Inside a robot's forearm, a tube of 66 mm bore and 486.5 mm length, a twisted wire bundle 2.8 mm thick and an air hose 3 mm thick run side by side, 12 mm apart about the tube's axis. Supports are needed at three places along the tube, 215 mm apart, to keep both lines from beating on the wall as the arm swings; that makes 300 a year. Each line is cut with 225 mm from one support to the next. They are pushed in by hand from one end, the lines are threaded before their connectors go on, the place is dry and closed, and the only load is the weight of the lines.

Only a few grams have to be held, so a soft disc that grips by its own spring is enough: no screw, no glue and nothing that can rattle itself. It is die cut from 5 mm foam sheet, outline and both holes in one stroke.

The disc is 67 mm across for a 66 mm bore. The extra millimetre holds it in place by friction, yet a light push still moves it down the tube. The deepest disc sits about 455 mm in, where no hand reaches, so it is pushed with a length of 50 mm pipe, which keeps it square and passes round the lines.

Two holes lie 6 mm either side of the centre, one of 2.8 for the wires and one of 3 for the hose. Each fits its line without play and keeps the two apart where they pass through. Between the discs that isn't enough with 225 mm of line: 10 mm to spare in 215 lets a line bow by √(3/8 × 215 × 10) = 28 mm, and the wall is only 33 - 6 - 1.5 = 25.5 mm away, so the lines can still touch it and each other. The wiring's designer is therefore asked to cut both lines with 215 mm from disc to disc, which makes each 2 × 10 = 20 mm shorter over the three discs. Once the discs are in, the lines are drawn straight through them, and only then do the connectors go on. As the lines are threaded before their connectors are fitted, the holes need no slit, and the disc stays whole.

The model, in CadQuery:

```python
"""Forearm plug."""

import cadquery as cq

FORE_D = 72
FORE_WALL = 3
GRIP = 2.8
HOSE_D = 3
PLUG_T = 5
PLUG_WAYS = 6

bore = FORE_D - 2 * FORE_WALL

result = (
    cq.Workplane("XY")
    .workplane(offset=-PLUG_T / 2)
    .circle((bore + 1) / 2)
    .pushPoints([(0, PLUG_WAYS)])
    .circle(GRIP / 2)
    .pushPoints([(0, -PLUG_WAYS)])
    .circle(HOSE_D / 2)
    .extrude(PLUG_T)
)
```
